- Drives the rotor of a height gauge's sensor from two gears.
- Heights are from the lower plate's underside.
- Bearings: a 2.00 mm hole in the lower plate, 0 to 1.5 mm; a 3.00 mm hole in the upper plate, 6.5 to 8.0 mm. Both plates are brass.
- Gears: brass, module 0.4, 20°, 45 teeth, from 1.6 to 3.6 mm high, on centres 12.6 mm away. Spring preload at the teeth is about 0.6 N.
- Rotor carrier: 2 mm bore, 4.8 mm long. It must rest at exactly 8.2 mm, since this sets the sensor's 0.3 mm gap.
- A coil spring, 4.3 mm inside, presses the part down from the upper plate with 0.4 N. It is 2.5 mm long when fitted.
- Speed: up to 1,600 rpm. No play may build up over years of use.
- Yearly need: 3,000.

Teeth, bearings and the rotor's seat must share one axis, so they are one piece, turned and hobbed from stainless steel 420. It is hardened to 52 HRC and the journals are ground, because wear here would show as play in the reading.

The centre distance gives 2 x 12.6 / 0.4 - 45 = 18 teeth and an outside diameter of 8 mm. The toothed step is 2.5 mm long and covers the gears' 2 mm with room at both sides. Its lower face rests on the plate, held there by the spring.

Above the teeth, a 4 mm step passes inside the spring. It ends 0.1 mm below the upper plate, so a knock cannot lift the rotor further than that.

The journals are 1.97 and 2.97 mm, with 0.03 mm of running play. The upper one ends in a shoulder at 8.2 mm, where the rotor carrier sits. Above it a 1.97 mm seat, 4.6 mm long, fills nearly all of the carrier's bore. The gap thus follows from turned lengths, without shims.

The part in build123d (millimetres):

```python
"""Centre pinion."""

from math import acos, cos, degrees, pi, radians, sin, tan
from build123d import *

PLAY = 0.03
EDGE = 0.2
BACKLASH = 0.03
TRAIN_M = 0.4
CENTRE_TEETH = 18
PLATE_Z = 8
PLATE_T = 1.5
PLATE_GAP = 5
FLOAT = 0.1
ARBOR_D = 3
PIVOT_D = 2
UPPER_Z = PLATE_Z + PLATE_T + PLATE_GAP
CARRIER_Z = UPPER_Z + PLATE_T + 2 * FLOAT
CENTRE_PINION = [(PIVOT_D - PLAY, PLATE_T), (TRAIN_M * (CENTRE_TEETH + 2), PLATE_GAP / 2), (4, PLATE_GAP / 2 - FLOAT),  # pivot, teeth, end stop
                 (ARBOR_D - PLAY, CARRIER_Z - UPPER_Z + FLOAT), (PIVOT_D - PLAY, 4.6)]  # journal, and the carrier's seat on its shoulder


def polar(r, angle):
    return r * cos(radians(angle)), r * sin(radians(angle))


def length(steps):
    return sum(l for _, l in steps)


def flank(steps, start=0, edge=EDGE):
    """The (radius, z) corners of a stepped round piece, its outer edges chamfered."""
    radii, z, points = [0, *(d / 2 for d, _ in steps), 0], start, []
    for before, r, after, (_, l) in zip(radii, radii[1:], radii[2:], steps):
        points += [(r - edge, z), (r, z + edge)] if r - before > edge else [(r, z)]
        z += l
        points += [(r, z - edge), (r - edge, z)] if r - after > edge else [(r, z)]
    return points


def section(points, plane=Plane.XZ):
    with BuildSketch(plane) as sketch:
        with BuildLine():
            Polyline(points, close=True)
        make_face()
    return sketch.sketch


def stepped(steps, start=0, edge=EDGE):
    return section([(0, start), *flank(steps, start, edge), (0, start + length(steps))])


def teeth(module, count, backlash=BACKLASH):
    """A 20 degree involute wheel, one tooth on +x."""
    pitch, pressure = module * count / 2, radians(20)
    base, root, tip = pitch * cos(pressure), pitch - 1.25 * module, pitch + module
    half = lambda r: degrees((pi * module / 2 - backlash) / (2 * pitch) + tan(pressure) - pressure - tan(acos(base / r)) + acos(base / r))
    low, out = max(base, root), tip + 0.1 * module
    foot = half(low) * (1.15 if low > root else 1)
    with BuildSketch() as sketch:
        with BuildLine():
            for at in (360 * k / count for k in range(count)):
                for side in (-1, 1):
                    ThreePointArc([polar(r, at + side * half(r)) for r in (low, pitch, out)])
                    if low > root:
                        Line(polar(root, at + side * foot), polar(low, at + side * half(low)))
                Line(polar(out, at - half(out)), polar(out, at + half(out)))
                Line(polar(root, at + foot), polar(root, at + 360 / count - foot))
        make_face()
    return sketch.sketch


steps = CENTRE_PINION
module = TRAIN_M
count = CENTRE_TEETH

with BuildPart() as part:
    revolve(stepped(steps), Axis.Z)
    extrude(teeth(module, count), length(steps), dir=(0, 0, 1), mode=Mode.INTERSECT)

result = part.part
```
